- The closed end of a hydraulic lift cylinder, which also hangs the cylinder on its base pin.
- Datum: the base pin's axis. The pin is 70 mm, between lugs 82 mm apart. The standard bush is 85 mm outside and 68 mm long, with a 6 mm dust seal at each end.
- Barrel: 125 mm outside, 110 mm bore, welded on. The retracted piston stops against the cap 135 mm from the pin.
- The piston carries a cushion boss, 66 mm across and 22 mm long, which must dip into the cap and throttle the oil.
- Oil enters from the side, parallel to the pin, by an M22 x 1.5 port to ISO 6149-1.
- Loads: 200 kN push, 119 kN pull, up to 250 bar inside.
- Make 80 a year.

One piece does three jobs: eye, end wall and port. Turned from S355 bar, it needs no weld between eye and cap.

- **Eye:** a ball end of 64 mm radius, milled to 80 mm between flats, which leaves 1 mm free at each lug. The 85 mm seat runs straight through. The loaded section is about 2,730 mm2, so the 119 kN pull gives 44 MPa.
- **Barrel joint:** a spigot 10 mm long and 0.05 mm under the bore centres the barrel and backs the weld. Its shoulder is bevelled at 45 degrees, so the weld goes through the whole wall.
- **Cushion:** a recess of 66.3 mm leaves 0.15 mm round the piston's boss. It is 46 mm deep, so the boss never touches the floor.
- **Port:** 98 mm from the pin, just clear of the flats, with a 12 mm way into the recess.

The part in OpenSCAD (millimetres):

```openscad
// Main cap.

$fn = 192;
eps = 0.01;

eye_seat = 85;
EYE_W = 80;
bore = 110;
eye = 64;
CAP_FLATS = 80;
CAP_PORT_Z = 98;
CAP_L = 135;
CAP_SPIGOT = 10;
CAP_RECESS_L = 46;
ROOT_FACE = 1;
PILOT_PLAY = 0.05;
CUSHION_D = 66;
CUSHION_PLAY = 0.3;
// M22 x 1.5 port with its O-ring seat, ISO 6149-1
SPOT_D = 34;
SPOT_DEPTH = 3;
PORT_SEAT_D = 23.8;
PORT_SEAT_DEPTH = 2.4;
PORT_SEAT_ANGLE = 15;
PORT_M22 = [22, 1.5];
PORT_DEPTH = 17;
PORT_BORE = 12;

// The length of a drill's point.
function point(d) = d / 2 / tan(59);

// A spot-faced port, down from the origin, with the bore below it.
module port(bore_depth) {
    seat = PORT_SEAT_D / 2 - PORT_SEAT_DEPTH * tan(PORT_SEAT_ANGLE);
    thread = PORT_M22[0] / 2;
    drill = PORT_M22[0] - PORT_M22[1];
    drill_depth = PORT_DEPTH + 3 * PORT_M22[1];
    rotate_extrude()
        polygon([
            [0, 2 * SPOT_DEPTH],
            [SPOT_D / 2, 2 * SPOT_DEPTH],
            [SPOT_D / 2, 0],
            [PORT_SEAT_D / 2, 0],
            [seat, -PORT_SEAT_DEPTH],
            [thread, -PORT_SEAT_DEPTH],
            [thread, -PORT_DEPTH],
            [drill / 2, -PORT_DEPTH],
            [drill / 2, -drill_depth],
            [PORT_BORE / 2, -drill_depth - point(drill - PORT_BORE)],
            [PORT_BORE / 2, -bore_depth],
            [0, -bore_depth - point(PORT_BORE)]
        ]);
}

// Two flats and the bush's seat through a ball end at the origin.
module eye_features() {
    for (way = [-1, 1])
        translate([way * (EYE_W + eye) / 2, 0, CAP_FLATS - 3 * eye / 2])
            cube([eye, 3 * eye, 3 * eye], center = true);

    r = eye_seat / 2;
    end = EYE_W / 2;
    rotate([0, 90, 0])
        rotate_extrude()
            polygon([
                [0, -end - eps],
                [r + 1 + eps, -end - eps],
                [r, -end + 1],
                [r, end - 1],
                [r + 1 + eps, end + eps],
                [0, end + eps]
            ]);
}

// Its shoulder is bevelled at 45 degrees: the weld fills this groove through
// the barrel's whole wall, with the spigot as its backing.
module cap_blank() {
    shoulder = CAP_L - CAP_SPIGOT;
    root = bore + 2 * ROOT_FACE;
    spigot = bore - PILOT_PLAY;
    recess = CUSHION_D + CUSHION_PLAY;
    steps = $fn / 4;
    rotate_extrude()
        polygon(concat(
            [for (i = [0 : steps]) let (a = -90 + 90 * i / steps) eye * [cos(a), sin(a)]],
            [
                [eye, shoulder - eye + root / 2],
                [root / 2, shoulder],
                [spigot / 2, shoulder],
                [spigot / 2, CAP_L - 1],
                [spigot / 2 - 1, CAP_L],
                [recess / 2 + 1, CAP_L],
                [recess / 2, CAP_L - 1],
                [recess / 2, CAP_L - CAP_RECESS_L],
                [0, CAP_L - CAP_RECESS_L]
            ]
        ));
}

difference() {
    cap_blank();
    eye_features();
    translate([eye - SPOT_DEPTH, 0, CAP_PORT_Z])
        rotate([0, 90, 0])
            port(eye - 15);
}
```
